- Fills the gap between a control cabinet's mounting block and the wall of its bay, at each of four M8 bolts.
- The bay is 1004 mm wide and welded, so its width varies. The cabinet measures 1000 mm over its blocks and sits in the middle.
- Each block's face is 100 mm high, with a flat 68 mm wide between rounded edges. The horizontal bolt is at its centre.
- It must not fall out when its bolt is slackened.
- Indoors; 80 a year, plus spares in other thicknesses.

The nominal gap is (1004 - 1000) / 2 = 2 mm a side, so that is the standard thickness; the fitter picks others to suit the bay as welded. Without a shim, tightening the bolts would drag the cabinet's thin sides outward.

A 60 mm square stays on the block's 68 mm flat and spreads the clamp well beyond the bolt's head. A 9 mm slot runs from the centre out through the lower edge. The shim hangs on the bolt by the slot's closed end, so it stays put when the bolt is slackened, and lifts off without the bolt coming out. The corners are rounded to 4 mm for the fitter's fingers.

It is laser-cut from S235 sheet and zinc-plated, since paint would add an uncertain thickness and creep under the clamp.

CAD program (FreeCAD, mm):

```python
"""Cabinet shim. It hangs on the bolt by its slot."""

import FreeCAD as App
import Part
from FreeCAD import Vector

CABINET_BAY = 502
CABINET_W = 800
MOUNT = 100
SHIM_W, SHIM_T = 60, CABINET_BAY - CABINET_W / 2 - MOUNT  # picked to suit the bay as welded
CLEAR = {3: 3.4, 4: 4.5, 5: 5.5, 6: 6.6, 8: 9, 10: 11, 12: 13.5, 14: 15.5, 16: 17.5, 20: 22}

shim = Part.makeBox(SHIM_W, SHIM_W, SHIM_T, Vector(-SHIM_W / 2, -SHIM_W / 2, 0))
corners = [e for e in shim.Edges if e.BoundBox.ZLength > SHIM_T / 2]
shim = shim.makeFillet(4, corners)

# Slot, open at the -y side, with its round end centred on the origin
r = CLEAR[8] / 2
slot = Part.Wire([
    Part.LineSegment(Vector(r, -SHIM_W, 0), Vector(r, 0, 0)).toShape(),
    Part.Arc(Vector(r, 0, 0), Vector(0, r, 0), Vector(-r, 0, 0)).toShape(),
    Part.LineSegment(Vector(-r, 0, 0), Vector(-r, -SHIM_W, 0)).toShape(),
    Part.LineSegment(Vector(-r, -SHIM_W, 0), Vector(r, -SHIM_W, 0)).toShape(),
])
shim = shim.cut(Part.Face(slot).extrude(Vector(0, 0, SHIM_T)))

result = shim
Part.show(result)
```
